A small humanoid's knee must not bend backward. Design the piece that sits on the front of both thigh and shin, so that two of them meet end to end about 8° past straight. One shape serves all places.

Take the M3 threaded insert in the seat as datum. The knee axis lies 34 mm along the leg from it on the thigh and 33 mm on the shin. The flat seats stand 55 and 53 mm ahead of that axis. Beside the insert, 9 mm to each side across the leg, are a round hole 6.3 mm wide and a slot of the same width that points at it, both 3.6 mm deep.

The knee drive can press the pair together with 34 N m, about 600 N at this radius, and falls add knocks. Indoor use. We need 12 a year.

The load runs along the leg, so it should reach the seat through solid pins and leave the screw only to hold the piece down. Two 6 mm pins, 3 mm long, fit the hole and slot. Each takes 300 N over about 6 × 2.6 mm, or 19 MPa, which PA12 can bear.

The plate is 30 mm wide, 37 mm long and 5 mm thick. Its contact end lies 29.5 mm from the screw, which leaves 4.5 mm to the knee axis on the thigh and 3.5 mm on the shin. Those gaps close at about 8°.

The M3 head sits in a 3 mm deep counterbore, flush with the front. Sintering makes pins and plate in one piece without a mould. The front edges have a 1 mm chamfer.

The model, in CadQuery:

```python
"""Knee pad. The pads of thigh and shin meet when the knee is stretched past straight.

The origin is the middle of the plate's back, z forward out of the seat; the insert's axis is at y = 11, the contact end at y = -18.5.
"""

import cadquery as cq

THREAD = {2.5: (2.9, 5.2, 4.5, 2), 3: (3.4, 6.4, 5.5, 2.5), 4: (4.5, 7.8, 7, 3), 5: (5.5, 9.5, 8.5, 4)}
PAD_W, PAD_L, PAD_T, PAD_HOLE = 30, 37, 5, 11
KNEE_PIN = 6
PIN_L = 3
BOTH = (1, -1)

grip = 2
hole, bore = THREAD[3][:2]

plate = (
    cq.Workplane("XY")
    .box(PAD_W, PAD_L, PAD_T, centered=(True, True, False))
    .edges("|Z")
    .fillet(2)
    .faces(">Z")
    .edges()
    .chamfer(1)
)

pins = (
    cq.Workplane("XY")
    .pushPoints([(s * (6 + KNEE_PIN / 2), PAD_HOLE) for s in BOTH])
    .circle(KNEE_PIN / 2)
    .extrude(-PIN_L)
    .faces("<Z")
    .edges()
    .chamfer(0.4)
)

# Clearance hole under the screw head, with a counterbore above it.
result = (
    plate.union(pins)
    .copyWorkplane(cq.Workplane("XY", origin=(0, PAD_HOLE, PAD_T)))
    .cboreHole(hole, bore, PAD_T - grip)
)
```
